- Keeps a motor's copper winding off the steel at the ends of the rotor stack, and off the shaft beside it.
- One at each end, the same part: 400,000 a year.
- Datum: shaft axis and the stack's end face, height outward.
- Stack: 50 across, 12 slots between parallel teeth 3.6 wide. Slots run from radius 12 to 22.8, with 1.2 corners and a 2.2 opening. Liners of 0.25 film run through the slots and on through this part.
- One end of the stack has four pegs, 2 across and 0.25 high, at radius 8.5, every 90°, each on the centre line of a slot.
- Shaft: 10 mm, knurled. At one end the commutator begins at height 13.
- 1 mm enamelled wire is wound tightly over it, then bonded with resin. The motor runs hot.

The wire is pulled hard over the stack's edges and the copper gets hot, so I choose glass-filled PA6, injection moulded. A 1.5 mm plate repeats the outline of the teeth and slots, so the liners pass straight through and key it. Its radius is 24.5 mm, half a millimetre inside the stack, which keeps it out of the air gap.

A sleeve of 13 mm outside diameter rises to height 13 and covers the shaft as far as the commutator. The bore is 9.95 mm for the first 5 mm, to grip the knurl, and then widens slightly so that it releases from the mould and presses on easily.

Four shallow pits, 2.2 mm across and 0.5 deep, take the stack's pegs. They do no harm at the end without pegs, so one mould serves both.

The part in CadQuery (millimetres):

```python
"""Slot insulator. Covers the stack's end and the shaft; the slots' liners run through it."""

import math
import cadquery as cq

FINE_DRAFT = 0.5
PRESS = 0.05
SHAFT_MID_D = 10
ROTOR_R = 25
STACK_Z = 50
SLOTS, SLOT_X, TOOTH_W, SLOT_GAP = 12, (12, 22.8), 3.6, 2.2
LOCK_R, LOCK_D, LOCK_H = 8.5, 2, 0.25
SLOT_CORNER = 1.2
SPIDER_T = 1.5
SPIDER_R = 24.5
SLEEVE_R = 6.5
COMM_TOP = 37


def lean(rise, angle):
    return rise * math.tan(math.radians(angle))


def turned(points):
    """A profile of (radius, z) points, revolved about the shaft's axis."""
    return cq.Workplane("XZ").polyline(points).close().revolve(360, (0, 0), (0, 1))


def winding_slot():
    """One winding slot between parallel teeth, with its opening at the rim."""
    half = [(x, lean(x, 180 / SLOTS) - TOOTH_W / 2 / math.cos(math.pi / SLOTS)) for x in SLOT_X]
    opening = (SLOT_X[1] - 2, ROTOR_R + 1)
    return (
        cq.Workplane("XY")
        .polyline([(x, -y) for x, y in half] + half[::-1])
        .close()
        .extrude(SPIDER_T)
        .edges("|Z")
        .fillet(SLOT_CORNER)
        .union(
            cq.Workplane("XY")
            .center(sum(opening) / 2, 0)
            .rect(opening[1] - opening[0], SLOT_GAP)
            .extrude(SPIDER_T)
        )
    )


top = STACK_Z - COMM_TOP

spider = cq.Workplane("XY").circle(SPIDER_R).extrude(SPIDER_T)
slot = winding_slot()
for i in range(SLOTS):
    spider = spider.cut(slot.rotate((0, 0, 0), (0, 0, 1), i * 360 / SLOTS))

sleeve = turned([
    (0, SPIDER_T),
    (SLEEVE_R, SPIDER_T),
    (SLEEVE_R - lean(top - SPIDER_T, FINE_DRAFT), top),
    (0, top),
])
locks = cq.Workplane("XY").polarArray(LOCK_R, 0, 360, 4).circle(LOCK_D / 2 + 0.1).extrude(2 * LOCK_H)

bore_r = (SHAFT_MID_D - PRESS) / 2
bore = turned([
    (0, 0),
    (bore_r, 0),
    (bore_r, SHAFT_MID_D / 2),
    (bore_r + lean(top - SHAFT_MID_D / 2, FINE_DRAFT), top),
    (0, top),
])

result = spider.union(sleeve).cut(locks).cut(bore)
```
